A crossed roller bearing carries the output of a robot gearbox. Its outer ring is split, and this is the front half, which also holds the output seal. Heights are in mm behind its front edge.

- Rollers: 28, of 4 x 3.8, on a 36.1 circle centred at 8.5, where the halves meet. They lie crosswise at 45°.
- Inner ring: 31 across under the seal, 35.3 from 4.9 on.
- Seal: 31 x 39.5 x 4, from 0.3 to 4.3.
- Rear half: 54 outside. A film of anaerobic flange sealant closes the split.
- Screws: twelve M3 on a 48 circle with 5.5 heads. Eight stand at 0°, 45° and so on, four at 67.5° and every 90° from there. Heads bear at 4.
- The ring must pass a 56 bore.
- Load: 180 N and 37 N m of tilt.
- Dust and splashes outside, grease inside; 1,500 a year.

Rollers run directly on this ring, so it is 100Cr6, turned from bearing tube and drilled soft. The raceway is then hardened and ground together with the split face, seal seat and outside.

The raceway is one flank of a 90° groove, with a relief at its root that ends the rollers' track 0.4 mm short of the split. Between the groove's root and the screw holes 1.4 mm of metal remains; only the skin is hardened, so the core behind it stays tough.

The screw heads reach in to 42.5 mm diameter. The collar round the seal is therefore 42 mm outside, which leaves a 1.25 mm wall.

There is no spigot to the rear half. The preloaded rollers centre this ring, and the 3.4 mm holes give the screws 0.2 mm to each side to let it settle. A spigot would fight the rollers for the centre.

CAD program (build123d, mm):

```python
"""Front ring. Front half of the outer ring, with the collar that holds the output seal. Origin: the collar's edge."""

import math
from build123d import *

EDGE = 0.3  # broken edges and lead-ins
SEAM = 0.2  # chamfer at seams and on small edges
CLEARANCE = {3: 3.4, 4: 4.5}
COLLAR_AT = 0.5
NOSE_AT = 4.5
SPLIT_AT = 9
NOSE_D, COLLAR_D, COLLAR_BLEND = 54, 42, 0.2
NOSE_CIRCLE, NOSE_SCREWS, RING_SCREWS, RING_SCREW_ANGLE = 48, 8, 4, 67.5
SEAL_D, SEAL_WIDTH, SEAL_AT = 39.5, 4, 0.8
ROLLER_D = 4
ROLLER_CIRCLE = 36.1
RACE_GAP, RACE_RELIEF = 0.4, 0.4  # lands to the roller circle; half width of the relief at the groove's root
RACE_HALF = ROLLER_D / math.sqrt(2)  # half the diagonal of the square raceway
RACE_MOUTH = RACE_HALF - RACE_GAP
OUTER_LAND_D = ROLLER_CIRCLE + 2 * RACE_GAP
OUTER_APEX_D = ROLLER_CIRCLE + 2 * RACE_HALF


def polar(diameter, angle):
    return diameter / 2 * math.cos(math.radians(angle)), diameter / 2 * math.sin(math.radians(angle))


def bolt_circle(diameter, count, start=0):
    return [polar(diameter, start + 360 * k / count) for k in range(count)]


NOSE_SPOTS = bolt_circle(NOSE_CIRCLE, NOSE_SCREWS)
RING_SPOTS = bolt_circle(NOSE_CIRCLE, RING_SCREWS, RING_SCREW_ANGLE)


def half_section(*corners):
    """Half the section of a round piece, from corners (diameter, z) or (diameter, z, chamfer)."""
    with BuildSketch(Plane.XZ) as section:
        Polygon(*[(d / 2, z) for d, z, *_ in corners], align=None)
        for d, z, *size in corners:
            if size:
                chamfer(section.vertices().sort_by_distance((d / 2, z, 0))[0], size[0])
    return section.sketch


def rim(part, diameter, z):
    """The circular edge of that diameter at that height."""
    return [e for e in part.edges().filter_by(GeomType.CIRCLE) if math.isclose(e.radius, diameter / 2) and abs(e.arc_center.Z - z) < 1e-6]


face, floor, back = NOSE_AT - COLLAR_AT, SEAL_AT + SEAL_WIDTH - COLLAR_AT, SPLIT_AT - COLLAR_AT
with BuildPart() as ring:
    revolve(half_section(
        (SEAL_D, 0, EDGE), (COLLAR_D, 0, SEAM), (COLLAR_D, face), (NOSE_D, face, EDGE), (NOSE_D, back, SEAM),
        (OUTER_APEX_D, back), (OUTER_APEX_D, back - RACE_RELIEF), (OUTER_APEX_D - 2 * RACE_RELIEF, back - RACE_RELIEF),
        (OUTER_LAND_D, back - RACE_MOUTH), (OUTER_LAND_D, floor), (SEAL_D, floor)), Axis.Z)
    fillet(rim(ring, COLLAR_D, face), COLLAR_BLEND)
    with Locations(NOSE_SPOTS + RING_SPOTS):
        Hole(CLEARANCE[3] / 2)

result = ring.part
```
